One drilled oil gallery in an iron valve body has to be closed, removably, against 16 MPa (24 at proof). The body's seat is z = 0, and the port goes in toward negative z. It has an 11 mm O-ring recess 2.2 deep, then an M8x1 thread to z = -14.5, and a drilled tail to z = -16.5. The O-ring is 8.1x1.6. Round the port the body is recessed 18 mm wide and 3.8 mm deep, and the plug should not stand out of it noticeably. Fitters use a 5 mm hexagon key. The yearly need is 3,000.

At proof, pressure acts on the 11 mm recess: 95 mm² x 24 MPa = 2.3 kN. The weakest section is the 6.6 mm thread relief, 34 mm², which sees at most 67 MPa from this. C45 bar is ample.

The 14.5 mm head covers the recess, seats on metal round it and leaves 1.75 mm a side in the 18 mm pocket. At 4 mm high it stands only 0.2 mm proud. An 8.5 mm neck under the head stretches the O-ring slightly, so that it stays on during fitting. The thread ends at z = -13, short of the port's end, so the head always seats first.

The plug is turned, then its socket is broached 3.2 deep over a pilot hole drilled 4 deep, which leaves room for the chips. The pilot's point ends inside the thick neck, above the relief. The head is painted.

CAD program (CadQuery, mm):

```python
"""Plug."""

from math import cos, radians, sin, tan
import cadquery as cq

PLUG_M = 8
PLUG_HEAD_D, PLUG_HEAD_H, PLUG_KEY = 14.5, 4, 5
PLUG_L, PLUG_NECK_D, PLUG_NECK_L, PLUG_RELIEF_D, PLUG_RELIEF_W = 13, 8.5, 2, 6.6, 2
SOCKET_AF, SOCKET_DEPTH, PILOT_D, PILOT_DEPTH = PLUG_KEY + 0.05, 3.2, 5.1, 4
EDGE = 0.3


def slope(length, angle):
    return length * tan(radians(angle))


def half_section(*corners):
    """Half the section of a round piece, from (diameter, z) corners."""
    return cq.Workplane("XZ").polyline([(d / 2, z) for d, z in corners]).close()


relief, lead, bevel = -PLUG_NECK_L - PLUG_RELIEF_W, (PLUG_M - PLUG_RELIEF_D) / 2, 2 * EDGE
plug = half_section(
    (0, -PLUG_L), (PLUG_RELIEF_D, -PLUG_L), (PLUG_M, lead - PLUG_L), (PLUG_M, relief), (PLUG_RELIEF_D, relief),
    (PLUG_RELIEF_D, -PLUG_NECK_L), (PLUG_NECK_D, -PLUG_NECK_L), (PLUG_NECK_D, 0), (PLUG_HEAD_D, 0),
    (PLUG_HEAD_D, PLUG_HEAD_H - bevel), (PLUG_HEAD_D - 2 * bevel, PLUG_HEAD_H), (0, PLUG_HEAD_H),
).revolve(360, (0, 0, 0), (0, 1, 0))

# Pilot hole that ends in the drill's point
pilot_end = PLUG_HEAD_H - PILOT_DEPTH
pilot = half_section(
    (0, PLUG_HEAD_H), (PILOT_D, PLUG_HEAD_H), (PILOT_D, pilot_end),
    (0, pilot_end - slope(PILOT_D / 2, 90 - 140 / 2)),
).revolve(360, (0, 0, 0), (0, 1, 0))

# Hexagon socket with a corner on +x
socket_r = SOCKET_AF / 2 / cos(radians(30))
socket = (
    cq.Workplane("XY", origin=(0, 0, PLUG_HEAD_H))
    .polyline([(socket_r * cos(radians(a)), socket_r * sin(radians(a))) for a in range(0, 360, 60)])
    .close()
    .extrude(-SOCKET_DEPTH)
)

result = plug.cut(pilot).cut(socket)
```
